In a floor scrubber robot the plastic top of the dirty-water tank is sucked down by up to 14 kPa, and this part holds it flat behind the hatch so that the hatch's gasket keeps sealing. It bears on four rubber M5 nuts set in the tank's top, on one line across the machine at 50 and 170 mm to each side of the middle, with flanges 6 mm above the top; the outer two are close to the tank's side walls, and each inner one pulls down with about 150 N. From that line the hatch begins 10 mm ahead and a fan's foot 9.7 mm behind, the air is damp, and 1,200 are needed a year.

Only 19.7 mm is free between hatch and fan, so I want a simple section that is stiff for its width and weight: square tube, 15 × 15 × 1.5 mm. Stainless 304 stands the damp without a coating. The tube is sawn to 370 mm and drilled through in a jig.

Between the inner screws the moment is 150 N × 120 mm = 18 N m. At a screw hole the tube, with its rounded corners, keeps a section modulus of about 185 mm³, so the stress is 97 MPa. It sags by about 0.5 mm, little for a soft gasket. A flat bar lying in the same gap would need to be far heavier for that stiffness.

The four holes are 6.6 mm for M5 screws. The extra play takes up the scatter of nuts that sit in a moulded plastic tank.

The model, in CadQuery:

```python
"""Tank brace. It holds up the tank's top behind the hatch, so that the gasket's seat stays flat under vacuum.

It is drawn in its place in the machine: the origin lies on the floor midway between the drive wheels, x runs across, y to the rear and z up.
"""

import cadquery as cq

CLEAR = {3: 3.4, 4: 4.5, 5: 5.5, 6: 6.6, 8: 9, 10: 11}  # clearance holes

LIGHT_TUBE, LIGHT_WALL = 15, 1.5  # the brace's stainless tube


def square_tube(plane, length, size, wall):
    inside = size - 2 * wall
    bore = cq.Workplane(plane).rect(inside, inside).extrude(length).edges("|X").fillet(0.5 * wall)
    return cq.Workplane(plane).rect(size, size).extrude(length).edges("|X").fillet(1.5 * wall).cut(bore)


TANK_TOP = 952
WELL_FLANGE = 6
BRACE_Y, BRACE_L = -120, 370
BRACE_SCREWS = [(x, BRACE_Y) for x in (-170, -50, 50, 170)]

brace_end = cq.Plane(
    origin=(-BRACE_L / 2, BRACE_Y, TANK_TOP + WELL_FLANGE + LIGHT_TUBE / 2),
    xDir=(0, 1, 0),
    normal=(1, 0, 0),
)
screw_holes = (
    cq.Workplane("XY", origin=(0, 0, TANK_TOP + WELL_FLANGE))
    .pushPoints(BRACE_SCREWS)
    .circle(CLEAR[6] / 2)
    .extrude(LIGHT_TUBE)
)
brace = square_tube(brace_end, BRACE_L, LIGHT_TUBE, LIGHT_WALL).cut(screw_holes)

result = brace
```
